- Bottom of a counter stand for a tilting monitor, and its ballast: 1.2 kg or more.
- Datum: the point under the hinge; x forward, y sideways, mm.
- Eight stick-on feet, 18 mm across, 6 mm high: (93, ±113), (123, ±42), (-52, ±94), (-83, ±42).
- A steel upright stands on top, held by M4 screws from above at (0, ±51) and (36, ±51). It brings 9 N m of fore-and-aft moment.
- 3.5 mm screws go up from below into a plastic shell at (-30, ±106) and (72, ±106), and into a cable clip at (-59, ±12).
- Leads come down inside the upright, between x = -12 and 22. A 34 x 16 mm plug must pass. They leave at the tail through the clip, 11 mm wide at x = -66. The clip's hook and its channel need y ±16 behind that. A cable tie should be possible.
- Room in the shell, half outline: (-95, 62), (-73, 79), (-57, 115), (0, 121), (55, 123.5), (111, 122.5), (126, 57), (135, 57).
- Indoors, wet cleaning. 20,000 a year.

Weight and a flat seat are the whole job, so this is one blank of mild steel that fills the shell's outline. At 4 mm it weighs about 1.4 kg (45,000 mm² x 4 mm x 7.85 g/cm³). At 3 mm it would fall to about 1.1 kg and miss the 1.2 kg.

The four upright holes are tapped M4 straight into the plate, so no nuts are needed underneath. The moment puts about 125 N on each front screw (9 N m / 36 mm / 2), little for 4 mm of steel thread. The other holes are 4.5 mm and clear the 3.5 mm screws.

A 46 x 44 mm hole passes the plug. It runs into an 11 mm slot and then a 33 mm wide notch at the tail, all open to the edge, so a lead is laid in sideways after its plug is through. Two holes at (-45, ±12) can take a cable tie, of the kind that opens by hand.

The plate is pierced and blanked, the threads are drilled and tapped in a jig, and black zinc protects it from wet cleaning.

The model, in FreeCAD:

```python
"""Base plate."""

import math

import FreeCAD as App
import Part
from FreeCAD import Vector

WALL = 2.5
M4_CLEAR = 4.5
BASE_T = 4
PEDESTAL_SCREWS = [(x, y) for x in (-30, 72) for y in (-106, 106)]
CLIP_W = 28
CLIP_X = -66
CLIP_ARCH = (11, 18)
BASE_OUTLINE = [(-92, 57, 10), (-70, 77, 20), (-55, 114, 6), (0, 120.5, 60), (55, 123, 60), (108.5, 122, 5), (123.5, 56, 4), (133, 55, 6)]  # x, y, round
BASE_SLOT = [(22, 22, 6), (-24, 22, 6), (-24, CLIP_ARCH[0] / 2, 4), (CLIP_X, CLIP_ARCH[0] / 2, 2), (CLIP_X, CLIP_W / 2 + WALL, 2), (BASE_OUTLINE[0][0], CLIP_W / 2 + WALL, 3)]  # plugs drop through the hole, and their leads are laid into the slot
BASE_SIDE = BASE_SLOT + BASE_OUTLINE
UPRIGHT_SCREWS = [(x, y) for x in (0, 36) for y in (-51, 51)]
CLIP_POSTS, TIE_HOLES = ([(x, y) for y in (-12, 12)] for x in (-59, -45))

corners = [(x, -y, r) for x, y, r in BASE_SIDE] + BASE_SIDE[::-1]
points = [Vector(x, y, 0) for x, y, _ in corners]

# start, middle and end of the round at each corner
rounds = []
for i, (_, _, r) in enumerate(corners):
    p = points[i]
    to_prev = (points[i - 1] - p).normalize()
    to_next = (points[(i + 1) % len(points)] - p).normalize()
    half = to_prev.getAngle(to_next) / 2
    setback = r / math.tan(half)
    inward = (to_prev + to_next).normalize()
    rounds.append((p + to_prev * setback, p + inward * (r / math.sin(half) - r), p + to_next * setback))

edges = []
for i, (start, middle, end) in enumerate(rounds):
    edges.append(Part.Arc(start, middle, end).toShape())
    edges.append(Part.LineSegment(end, rounds[(i + 1) % len(rounds)][0]).toShape())

plate = Part.Face(Part.Wire(edges)).extrude(Vector(0, 0, BASE_T))

holes = [Part.makeCylinder(M4_CLEAR / 2, BASE_T + 2, Vector(x, y, -1)) for x, y in PEDESTAL_SCREWS + CLIP_POSTS + TIE_HOLES]
holes += [Part.makeCylinder(4 / 2, BASE_T + 2, Vector(x, y, -1)) for x, y in UPRIGHT_SCREWS]  # M4

result = plate.cut(holes)
Part.show(result)
```
